This is the left end of the hollow cradle that carries a welding positioner's table. It passes the load to a trunnion.

Datum: the trunnion's axis and the cradle's outer end face. The front plate's inner face is 46 mm ahead of the axis, the back plate's 48 behind. Folded side walls end 106 above and 106 below it, flush with the end face. The trunnion is 54.95 mm in diameter, and its inner end, flush with this part's inner face, has a 4 mm chamfer. A ring of 70 outside and 15 long sits round it against the end face, and is joined to both. Inside the cradle, a gear reducer stands 16 mm in from the end face.

The trunnion's bearing, 57 mm outward of the end face, carries up to 4.9 kN with 600 kg on the table, the most when it is upright. Yearly quantity 100, workshop use.

The neighbours leave a rectangle of 94 × 212 mm, and the reducer allows at most 16 mm of thickness. I use 12 mm, which keeps 4 mm clear.

The worst case is the table upright, when the overhung bearing load bends the plate across its narrow side: 4.9 kN × 63 mm = 310 N m, half above the bore and half below. Beside the bore 39 mm of width remain, so 155 N m / (39 × 12² / 6 mm³) = 166 MPa. S235 bears that, and the welded long edges and the ring outside reduce it further.

The 55 mm bore leaves 0.05 on the trunnion. Together with the ring it is 27 mm long, of which the trunnion's chamfer takes 4. That leaves 23 mm of guidance, so the trunnion stands square for welding.

The plate is laser-cut and the bore machined, because a cut edge isn't true enough to align a bearing journal.

The model, in build123d:

```python
"""Left cheek. Z = 0 is the outer end face; X points to the rear, Y up and Z into the cradle."""

from build123d import *

CRADLE_FRONT = 58
CRADLE_BACK = -54
FRONT_T = 12
BACK_T = 6
CHEEK_T = {-1: 12, 1: 20}  # thickness of the left cheek (-1), which is this part, and of the right one (1)
CHEEK_HALF = 106
TRUNNION_D = 55
CRADLE_IN, CRADLE_DEPTH = CRADLE_FRONT - FRONT_T, CRADLE_FRONT - FRONT_T - CRADLE_BACK - BACK_T


def outline(points, radius=0):
    with BuildSketch() as shape:
        with BuildLine():
            Polyline(*points, close=True)
        make_face()
        if shape.face().normal_at().Z < 0:
            add(-shape.face(), mode=Mode.REPLACE)
        if radius:
            fillet(shape.vertices(), radius)
    return shape.sketch


def cheek_outline():
    return outline([(-CRADLE_IN, -CHEEK_HALF), (CRADLE_DEPTH - CRADLE_IN, -CHEEK_HALF), (CRADLE_DEPTH - CRADLE_IN, CHEEK_HALF), (-CRADLE_IN, CHEEK_HALF)])


with BuildPart() as cheek:
    extrude(cheek_outline(), CHEEK_T[-1])
    Hole(TRUNNION_D / 2)

result = cheek.part
```
